This is the lower shell of a survey drone's centre section, 120 a year. With x to port from the centreline, y aft and z up from the front booms' axis, the wing's edges lie at y −268 and 322 at x 0, −260 and 305 at x ±160, and −232 and 252 at the joints, x ±327; it is 81, 74 and 60 mm deep there, with its leading edge at z 20, 18 and 13 and its trailing edge at z −28, −27 and −26. Openings: payload x ±98 and batteries x ±160 to ±307, all y −167 to 5; avionics x ±160, y 80 to 215; harness x ±170 to ±305, y 30 to 83; compass x 232 to 292, y 100 to 202. Bonded frames back them all. Twelve 11.6 mm bosses pass at x ±79, ±178 and ±287, y −175.8 and 13.8. A 54 mm nose socket (its axis at x 0 and z 17), 2.9 mm fins at x ±325.4 aft of y 88, a 24 mm lens plug at (−84, −215) and 8 mm screw heads at x ±312, y −203 and 104 also pass. Air load is 590 N/m², in wet, stony fields.

The openings take about 0.15 m² out of 0.36 m², so this shell is more a fairing than a beam. The frames behind the openings and the structure inside carry the load. That allows a thin, tough sheet: polycarbonate, 0.9 mm, vacuum-formed over one mould and trimmed on a router. It takes stones without cracking and weighs about 0.23 kg.

I make it in one piece across the centreline, 653 mm wide, which leaves 0.3 mm at each wing joint. The openings have 1.6 mm corners, which a small router bit can cut. Boss holes are 0.4 mm larger all round than the bosses, and the nose notch leaves 0.6 mm round its socket. The fins pass through notches in the side edges, so they can slide in sideways with the wings off.

Between a boss hole and its hatch opening only 2.6 mm of skin is left. That strip depends on the bonded frame behind it.

The part in FreeCAD (millimetres):

```python
"""Centre lower skin."""

import math
import FreeCAD as App
import Part
from FreeCAD import Vector

STATIONS = [(0, -268, 322, 20, -28, 81), (160, -260, 305, 18, -27, 74), (327, -232, 252, 13, -26, 60), (480, -194, 192, 7, -25, 47),
            (620, -152, 149, 1, -23, 35), (760, -110, 144, -5, -22, 29), (1000, -36, 194, -15, -27, 25), (1250, 41, 245, -25, -32, 22),
            (1380, 85, 272, -31, -35, 19), (1500, 147, 297, -37, -37, 15), (1600, 206, 303, -42, -41, 10)]
CAMBER, REFLEX = 0.015, 0.85  # of the chord; the mean line turns up again behind REFLEX
SKIN = 0.9
BOND = 0.15  # glue line
JOINT_X = 327
RIB = 3
FRONT_SPAR_Y = -192
ROOT_PLATE_X = JOINT_X - 0.1 - RIB
PIN_SCREW = 15
FRONT_PIN = (-203, 11.5)
REAR_PIN = (104, -13)
FIN_Y = 88
BATTERY_BAY, PAYLOAD_BAY = (160, 307, -167, 5), (-98, 98, -167, 5)
AVIONICS_BAY, HARNESS_BAY, SERVICE_BAY = (-160, 160, 80, 215), (170, 305, 30, 83), (232, 292, 100, 202)
BUTTON_XS = (79, 178, 287)
BUTTON_OFF = 8
BOSS_D = 11.6
BOSS_BACK = 0.8
BOSS_PROUD = 0.4
CAMERA_AT = (-84, -215)
NOSE_Z = 17
NOSE_ROOT_D = 54
NOSE_MOUTH = -297
DOWN = -1
PORT, STARBOARD = 1, -1


def steps(a, b, n):
    return [a + (b - a) * k / n for k in range(n + 1)]


def station(x):
    """Edges and thickness at x, on smooth curves through the stations."""
    x, rows = abs(x), STATIONS
    k = min(sum(r[0] <= x for r in rows) - 1, len(rows) - 2)

    def rate(i, j):
        near = [(rows[m + 1][j] - rows[m][j]) / (rows[m + 1][0] - rows[m][0]) for m in (i - 1, i) if m < len(rows) - 1]
        return sum(near) / len(near) if i else 0

    h = rows[k + 1][0] - rows[k][0]
    t = (x - rows[k][0]) / h
    return [(1 + 2 * t) * (1 - t) ** 2 * rows[k][j] + t * (1 - t) ** 2 * h * rate(k, j)
            + t * t * (3 - 2 * t) * rows[k + 1][j] + t * t * (t - 1) * h * rate(k + 1, j) for j in range(1, 6)]


def airfoil(s):
    """Half thickness of a NACA four-digit section of thickness 1, at s squared of the chord."""
    return 5 * (0.2969 * s - 0.126 * s ** 2 - 0.3516 * s ** 4 + 0.2843 * s ** 6 - 0.1036 * s ** 8)


def inner(x, s, side):
    """The point of a skin's inner face at s squared of the chord."""
    front, back, z_front, z_back, thick = station(x)
    chord, u = back - front - SKIN, s * s
    mean = z_front + (z_back - z_front) * u + 8.5 * CAMBER * chord * u * (1 - u) * (REFLEX - u)
    return Vector(x, front + SKIN + chord * u, mean + side * (airfoil(s) * (thick - 2 * SKIN - BOND) + BOND / 2))


def normal(x, s, side):
    spanwise = inner(x + 0.5, s, side) - inner(x - 0.5, s, side)
    n = spanwise.cross(inner(x, s + 1e-4, side) - inner(x, s - 1e-4, side))
    n.normalize()
    return n * side


def outer(x, s, side, depth):
    n = normal(x, s, side)
    return inner(x, s, side) + Vector(0, n.y, n.z) * (depth / (1 - n.x ** 2))


def chord_root(x, y):
    front, back = station(x)[:2]
    return math.sqrt(min(max((y - front - SKIN) / (back - front - SKIN), 1e-6), 1))


def height(x, y, side, depth=0.0):
    """z of the face that lies depth outside a skin's inner face."""
    s = chord_root(x, y)
    return inner(x, s, side).z + (depth / normal(x, s, side).z if depth else 0)


def on_belly(x, y, depth=SKIN):
    """A place on the lower skin; its z points out."""
    n = normal(x, chord_root(x, y), DOWN)
    across = Vector(0, 1, 0).cross(n)
    return App.Placement(Vector(x, y, height(x, y, DOWN, depth)), App.Rotation(across, n.cross(across), n, "ZXY"))


def trimmed_nose(x, side):
    """Where a skin's outer face meets the land that trimming leaves on its leading edge."""
    low, high, edge = 0, 0.2, inner(x, 0, side).z
    for _ in range(20):
        s = (low + high) / 2
        low, high = (s, high) if side * (outer(x, s, side, SKIN).z - edge) < SKIN else (low, s)
    return low


CHORDWISE = steps(0, 1, 20)
CENTRE_XS = steps(0.3 - JOINT_X, JOINT_X - 0.3, 16)


def spline(points, **options):
    curve = Part.BSplineCurve()
    curve.interpolate(Points=points, **options)
    return curve.toShape()


def skin_section(x, side):
    room = [inner(x, s, side) for s in CHORDWISE]
    face = [outer(x, s, side, SKIN) for s in steps(trimmed_nose(x, side), 1, len(CHORDWISE) - 1)]
    face[-1] = Vector(x, room[-1].y, face[-1].z)
    corner = Vector(x, face[0].y, room[0].z)
    return Part.Wire([spline(room, Parameters=CHORDWISE), Part.makeLine(room[-1], face[-1]), spline(face[::-1], Parameters=CHORDWISE),
                      Part.makeLine(face[0], corner), Part.makeLine(corner, room[0])])


def shell(xs, side):
    return Part.makeLoft([skin_section(x, side) for x in xs], True, False, False, 8)


def other_side(box):
    return -box[1], -box[0], box[2], box[3]


def patch(box, radius):
    """The plan of a box, as a face."""
    core = Part.makePlane(box[1] - box[0] - 2 * radius, box[3] - box[2] - 2 * radius, Vector(box[0] + radius, box[2] + radius, 0))
    return core.makeOffset2D(radius)


def disc(x, y, radius):
    return Part.Face(Part.Wire([Part.makeCircle(radius, Vector(x, y, 0))]))


def boom_opening(x, z, radius, side, edge, reach):
    """The plan of the notch where a round root passes through a skin; it is open toward y = edge."""
    play, points = 0.6, []
    for angle in (-80, -62, -42, -21, 0, 21, 42, 62, 80):
        d = (radius + play) * math.sin(math.radians(angle))

        def clear(y):
            return min(math.hypot(d, height(x + d, y, side, depth) - z) for depth in (0, SKIN)) - radius - play

        front, back = station(x + d)[:2]
        ys = steps(reach, min(max(edge, front + 2), back), 240)
        end = next((k for k, y in enumerate(ys) if clear(y) < 0), None)
        y = min(ys, key=clear) if end is None else ys[max(end - 1, 0)]
        points.append(Vector(x + (math.copysign(radius + play, d) if abs(angle) == 80 else d), y, 0))
    sides = Part.makePolygon([points[-1], Vector(points[-1].x, edge, 0), Vector(points[0].x, edge, 0), points[0]])
    return Part.Face(Part.Wire([spline(points)] + sides.Edges))


def buttons(box):
    """Pivots of the turn buttons round a hatch."""
    return [(s * x, y) for x in BUTTON_XS for s in (1, -1) if box[0] < s * x < box[1] for y in (box[2] - BUTTON_OFF, box[3] + BUTTON_OFF)]


def button_seat(x, y):
    """Its z points out of the belly and its y toward the hatch."""
    return on_belly(x, y, SKIN + BOSS_PROUD) * App.Placement(Vector(0, 0, 0), App.Rotation(Vector(0, 0, 1), 180 if y > 0 else 0))


HATCHES = (BATTERY_BAY, PAYLOAD_BAY, other_side(BATTERY_BAY))
SHEAR_SCREWS = [(hand * (JOINT_X - PIN_SCREW), y) for hand in (PORT, STARBOARD) for y, z in (FRONT_PIN, REAR_PIN)]
LENS_HOLE = 24


def centre_cutouts():
    plan = [boom_opening(0, NOSE_Z, NOSE_ROOT_D / 2, DOWN, NOSE_MOUTH, FRONT_SPAR_Y)]
    fin_slot = (ROOT_PLATE_X - 0.2, JOINT_X + 10, FIN_Y - 2, 300)
    plan += [patch(fin_slot, 1.6), patch(other_side(fin_slot), 1.6)]
    plan += [patch(box, 1.6) for box in (*HATCHES, AVIONICS_BAY, HARNESS_BAY, other_side(HARNESS_BAY), SERVICE_BAY)]
    for box in HATCHES:
        for p in buttons(box):
            boss = button_seat(*p).multVec(Vector(0, -BOSS_BACK, -1))
            plan.append(disc(boss.x, boss.y, BOSS_D / 2 + 0.4))
    plan += [disc(x, y, 4.5) for x, y in SHEAR_SCREWS]
    plan.append(disc(*CAMERA_AT, LENS_HOLE / 2))
    return plan


cutters = [face.extrude(Vector(0, 0, reach)) for face in centre_cutouts() for reach in (100, -100)]

result = shell(CENTRE_XS, DOWN).cut(cutters)
Part.show(result)
```
